On each side of a laser cutting machine's gantry, a pinion hangs below an aluminium saddle and runs along a fixed rack. This part keeps fingers and falling dirt away from the open pinion.

Datum: the saddle's outer side face and its top; the saddle is 30 thick.
- The pinion is 68 across, its axis 60 inboard of the face. It reaches from 49 to 73 below the top, and moves up to 4.5 outward when its mesh is opened.
- The drive's mounting cup, 98 across, lies on the pinion's axis and moves with it. It reaches down to 34 below the top, and its screw heads, within 33 of the axis along the machine, to 40.
- Rack and rail bar lie from 88 inboard onward, down past the pinion.
- A fixed cover's edge runs along the machine 4 outboard of the face, from 20 to 22 below the top.
- It must come off without disturbing the drive.
- It rides along at 80 m/min and 0.8 g.
- 400 a year.

Only the rack side has to stay open, so the guard is a small tray under the pinion: a floor, an outer wall and two ends, folded from one 2 mm blank.

The fixed cover's edge passes 4 mm from the saddle. The wall lies flat on the saddle and uses 2 mm of that. Its two M4 screws sit 11 mm below the saddle's top, so their heads run above the cover's edge instead of into it.

The floor is 84 x 86 mm. Its upper face is 5 mm under the pinion, and its inner edge stops 4 mm short of the rail bar. The ends leave about 6 mm beside the teeth and stand 44 mm high, which brings them to 6 mm below the saddle and 2 mm below the drive's cup, so they can't be made higher. The wall is far enough out for the pinion to be backed from its rack with the guard in place.

S235 is laser cut, bent and powder coated. The part carries only itself.

CAD program (CadQuery, mm):

```python
"""Pinion guard. The origin is level with the pinion's axis along the machine, on the wall's outer face and the floor's underside:
2 outboard of the saddle's face and 80 below its top. y points outboard, z up."""

import cadquery as cq

SKIN = 2  # sheet of most covers
TUBE = 150
GIRDER_H = 250
SILL_Z = 130
GIRDER_Z = SILL_Z + 2 * TUBE
GIRDER_TOP = GIRDER_Z + GIRDER_H
PAD_T = 25
PAD_TOP = GIRDER_TOP + PAD_T
Y_GUIDE_HEIGHT = 45  # size 30
SADDLE_T = 30
SADDLE_Z = PAD_TOP + Y_GUIDE_HEIGHT
SADDLE_TOP = SADDLE_Z + SADDLE_T
PINION_GUARD, PINION_GUARD_Z = (84, 86, 44), 700
CLEARANCE = 4.5  # M4

length, width, height = PINION_GUARD
wall_top = SADDLE_TOP - 4 - PINION_GUARD_Z
bend = 2 * SKIN  # outside radius; the inside radius is SKIN

# floor, bent up into the wall
guard = (
    cq.Workplane("YZ")
    .moveTo(-width, 0)
    .hLineTo(-bend)
    .tangentArcPoint((bend, bend))
    .vLineTo(wall_top)
    .hLine(-SKIN)
    .vLineTo(bend)
    .tangentArcPoint((-SKIN, -SKIN))
    .hLineTo(-width)
    .close()
    .extrude(length / 2 - bend, both=True)
)

# the wall's full length, above the bend
wall = cq.Workplane("XY", origin=(0, 0, bend)).box(
    length, SKIN, wall_top - bend, centered=(True, False, False)
).translate((0, -SKIN, 0))

# ends, bent up from the floor and clear of the wall
ends = (
    cq.Workplane("XZ", origin=(0, -3 * SKIN, 0))
    .moveTo(-length / 2, height)
    .vLineTo(bend)
    .tangentArcPoint((bend, -bend))
    .hLineTo(length / 2 - bend)
    .tangentArcPoint((bend, bend))
    .vLineTo(height)
    .hLine(-SKIN)
    .vLineTo(bend)
    .tangentArcPoint((-SKIN, -SKIN))
    .hLineTo(-length / 2 + bend)
    .tangentArcPoint((-SKIN, SKIN))
    .vLineTo(height)
    .close()
    .extrude(width - 3 * SKIN)
)

# Clearance holes
holes = (
    cq.Workplane("XZ", origin=(0, 0.5, SADDLE_TOP - 11 - PINION_GUARD_Z))
    .rarray(length - 20, 1, 2, 1)
    .circle(CLEARANCE / 2)
    .extrude(SKIN + 1)
)

result = guard.union(wall).union(ends).cut(holes)
```
